A crawler's rubber treads need a hard core that ties each one to its chain link.

- The core sits between two chain tabs 7.46 mm apart, whose tops are 14.5 mm above the pin line.
- The tabs have 2.6 mm holes for 2.5 mm rivets, 9.5 mm above the pin line and 4.76 mm either side of the link's middle.
- Inner chain plates below it reach 4.5 mm above the pin line.
- Cores follow every 19.05 mm.
- The rubber is moulded onto the part above the tabs and reaches 21.6 mm above the pin line. It must not peel off.
- When a tread catches, 650 N acts along the chain at the rubber's tip.
- Sewage and grit; 20,100 a year.

At 20,100 a year, a small solid part with one constant profile suits pressing and sintering. Stainless steel is chosen for the sewage. The press works across the 7.3 mm width, so the whole side profile, undercut included, comes from the die, and two core rods form the rivet holes. Along the press's stroke, however, a sintered part scatters by about ±0.1 mm. A width of 7.4 mm would leave only 0.06 mm between the tabs, and the thickest cores, at 7.5 mm, would be 0.04 mm too wide to go in. The width is therefore 7.3 ± 0.1 mm: the thickest cores, at 7.4 mm, go in with 0.06 mm to spare, and the rivets draw the tabs in on the thinner ones.

The body is 17.2 mm long. Its foot is 5.5 mm above the pin line, 1 mm clear of the inner plates, and its shoulders are level with the tab tops.

Above them stands a dovetail, 11 mm at the neck and 13 mm at the top, 1.5 mm high. It locks the rubber down if the bond starts to fail. Its top corners are rounded 0.4 mm so that they do not cut the rubber.

The 650 N acts 12.1 mm above the rivets. Each rivet then carries about 890 N, or 49 MPa of bearing pressure in its hole.

The model, in build123d:

```python
"""Cleat core."""

from build123d import *

PITCH = 9.525
TAB_TOP = 14.5
RIVET_HOLE = 2.6
RIVET_UP = 9.5
CLEAT_R = 1.5
INSERT_L, INSERT_W, INSERT_FOOT, DOVETAIL_NECK, DOVETAIL_L, DOVETAIL_H, DOVETAIL_R = 17.2, 7.3, 5.5, 11, 13, 1.5, 0.4  # the width scatters by 0.1 either way, and still enters between the tabs

with BuildPart() as core:
    with BuildSketch() as side:
        half = [(INSERT_L / 2, INSERT_FOOT), (INSERT_L / 2, TAB_TOP), (DOVETAIL_NECK / 2, TAB_TOP), (DOVETAIL_L / 2, TAB_TOP + DOVETAIL_H)]
        Polygon(*half, *[(-x, y) for x, y in half[::-1]], align=None)
        fillet(side.vertices().group_by(Axis.Y)[0], CLEAT_R)
        fillet(side.vertices().group_by(Axis.Y)[-1], DOVETAIL_R)
        with Locations((-PITCH / 2, RIVET_UP), (PITCH / 2, RIVET_UP)):
            Circle(RIVET_HOLE / 2, mode=Mode.SUBTRACT)
    extrude(amount=INSERT_W / 2, both=True)

result = core.part
```
